- Job: the layer that touches the forearm in the splint of a finger exercise machine. It covers an opening in the padding, in which a metal clamp sits.
- The padding beneath is 73 mm long. Across, its inner face is 20 mm flat, then bends 40° on each side at 17 mm radius, and ends 0.5 mm further on.
- The opening is 26 mm wide and 66.5 mm long, and runs out at one end of the padding, toward the wrist.
- The clamp is 25 mm wide and 36 mm long, and its front 8 mm stand out past that end.
- The clamp's face lies 4.8 mm behind the padding's inner face, as long as nothing presses on it. The padding and the liner behind it are foam, 10 mm deep in all, and may be strapped down to half.
- Load: a strap presses the arm in with up to 50 N, for hours.
- Worn on skin indoors, and wiped between patients.
- 1,000 a year.

The skin must not feel the edges of the opening, nor reach the clamp. I therefore run one unbroken sheet over padding and clamp alike, 81 mm long, rather than trim it round the hole. At the padding's own 73 mm it would leave the clamp's front 8 mm bare to the skin. It can't run on any further, as the hand's padding comes right up to its end when the splint is set to its shortest. I ask the padding's designer to lengthen the padding by the same 8 mm at its open end, to 81 mm, so that it carries the sheet on both sides of the clamp. The liner behind slants back there, so the padding's new front hangs past it by 2 mm beside the clamp and by up to 10 mm at the outer corners, and yields more than the rest. It is foam with a fabric face, which is kind to skin and takes the pull where the sheet spans 26 mm unsupported. Plain fabric soaks up sweat and can't be wiped clean for the next patient, so the fabric is coated with polyurethane, and the foam has closed cells, which keep sweat out at the cut edges too.

A thickness of 2 mm follows the two bent shoulders easily. The 4.8 mm of air over the clamp is there only until the strap is drawn: pressed to half, the 10 mm of foam behind the sheet gives 5 mm, and the sheet then lies on the clamp. With the sheet the foam is 12 mm deep, so 6 mm at half, and the clamp stands 5.2 mm high; that leaves 0.8 mm of squeezed sheet between skin and metal. Over the clamp's front 8 mm, where the padding hangs past the liner, it may be less. I therefore ask the clamp's designer to round its front edge by 0.5 mm, and whether that edge is felt must be tried on an arm strapped in with 50 N before the die is ordered. A softer foam would let the clamp be felt, so all three layers must keep at least half their depth under the strap's 50 N. Measured along its middle, the sheet is about 43 mm wide: 20 mm flat, two arcs of 16 mm radius and the short ends.

In the flat it is a plain rectangle, so a steel-rule die cuts it in one stroke. It needs no forming, as gluing it down gives it the curve.

The part in CadQuery (millimetres):

```python
"""Forearm cushion.

x runs along the forearm from the sheet's middle. z = 0 is the outer face of the splint's metal shell;
the padding's inner face, on which the sheet is glued, lies at z = -11 in the middle, and the arm is below.
The sheet is closed-cell foam, and its fabric face, coated with polyurethane, lies toward the arm.
In the comments, s is the distance along the splint from its front edge at the hand.
"""

import math
import cadquery as cq

SPLINT_THICK = 1
LINER_THICK = 6
WRIST_ARCH = (10, (28, -40), 6, (16, -50), 19)  # flats and (radius, angle), from the ridge down
CUSHION_THICK, RELIEF_THICK, CUSHIONS = 2, 4, {"hand": (2, 42), "forearm": (46, 127)}  # from s, to s; the forearm's begins level with the clamp's front


def toward(start, length, angle):
    return start[0] + length * math.cos(math.radians(angle)), start[1] + length * math.sin(math.radians(angle))


RELIEF_MIDDLE = -SPLINT_THICK - LINER_THICK - RELIEF_THICK / 2
CUSHION_MIDDLE = RELIEF_MIDDLE - (RELIEF_THICK + CUSHION_THICK) / 2


def crown_path(level):
    """From the ridge's edge over one shoulder of the shell, at that level."""
    flat, (radius, turn) = WRIST_ARCH[:2]
    start, middle, end = [toward((flat, -radius), radius + level, 90 + a) for a in (0, turn / 2, turn)]
    return start, middle, end, toward(end, 0.5, turn)


top = CUSHION_MIDDLE + CUSHION_THICK / 2
bottom = CUSHION_MIDDLE - CUSHION_THICK / 2
outer = crown_path(top)
inner = crown_path(bottom)
width = CUSHIONS["forearm"][1] - CUSHIONS["forearm"][0]

result = (
    cq.Workplane("YZ")
    .moveTo(0, top)
    .lineTo(*outer[0])
    .threePointArc(outer[1], outer[2])
    .lineTo(*outer[3])
    .lineTo(*inner[3])
    .lineTo(*inner[2])
    .threePointArc(inner[1], inner[0])
    .lineTo(0, bottom)
    .close()
    .extrude(width / 2, both=True)
    .mirror("XZ", union=True)
)
```
